- Follows a heart-shaped ABS cam on a toy's steering turret. A spring presses it inward, and it must bring the turret back to straight ahead against about 5 mN m of drag.
- Datum: the turret's axis and its flat top, z = 0, in mm.
- Cam: z = 0 to 2.0. It will be shaped so that this part's centre moves between 15 and 23 from the axis, rising evenly over half a turn.
- Washer above the cam: 10.2 radius, z = 2.0 to 2.8.
- Gearbox above the turret: its flat front wall stands 10.5 from the axis, on this part's side, from z = 3.05 up.
- Lever above: underside at z = 4.35. From it hangs a 2 mm steel pin. The pin's head, 3.6 across and 0.8 high, has its upper face at z = 1.3.
- Force on the cam: 3.5 to 4.4 N.
- One per toy, 100,000 a year.

First question: does it have to roll? The cam returns the turret with 3.5 N × 8/π = 9 mN m at the notch. A fixed follower with friction of 0.25 would rub there with 0.25 × 3.5 × 11 = 10 mN m, and the turret would stick. Rolling on a 2 mm pin at 8 mm diameter cuts that to about a quarter.

A larger roller would be better still, but at the notch its centre is 15 mm out and the gearbox's wall stands at 10.5, a little further out than the washer. With a 4 mm radius, which draft makes 4.04 at the top, 0.46 mm stays free.

It is 3.9 mm high, from 0.3 above the turret to 0.15 under the lever, for a long bearing on the pin. The bore is 2.15 mm. The pin's head sinks into a 4 mm recess 1 mm deep, so it can't touch the turret.

Moulded acetal runs well on both steel and ABS.

The part in FreeCAD (millimetres):

```python
"""Cam roller. The head of its pin lies sunk in its underside.

It is drawn on its own axis, and z counts from the floor: the turret's flat top lies at 22.2.
"""

import math
import FreeCAD as App
import Part
from FreeCAD import Vector

PIN_DRAFT = 0.6
LEAN = math.tan(math.radians(PIN_DRAFT))
GEAR_BORE = 2.15
ROLLER_R = 4
ROLLER_Z = (22.5, 26.4)
HEAD_D = 3.6
HEAD_H = 0.8
ROLLER_PIN_Z = ROLLER_Z[0] + HEAD_H + 0.2


def post(d, at, axis, length, lean=LEAN):
    """A round post or hole that is d across at its tip and widens along the axis."""
    return Part.makeCone(d / 2, d / 2 + length * lean, length, Vector(*at), Vector(*axis))


def bore(d, z0, z1):
    """A cored hole with a lead-in at each end."""
    r = d / 2
    lower = Part.makeCone(r + 0.25, r, 0.3, Vector(0, 0, z0 - 0.1))
    middle = Part.makeCylinder(r, z1 - z0 - 0.4, Vector(0, 0, z0 + 0.2))
    upper = Part.makeCone(r, r + 0.25, 0.3, Vector(0, 0, z1 - 0.2))
    return middle.multiFuse([lower, upper])


low, high = ROLLER_Z
roller = post(2 * ROLLER_R, (0, 0, low), (0, 0, 1), high - low)
roller = roller.cut(post(HEAD_D + 0.4, (0, 0, ROLLER_PIN_Z), (0, 0, -1), 2))
roller = roller.cut(bore(GEAR_BORE, ROLLER_PIN_Z, high))

result = roller
Part.show(result)
```
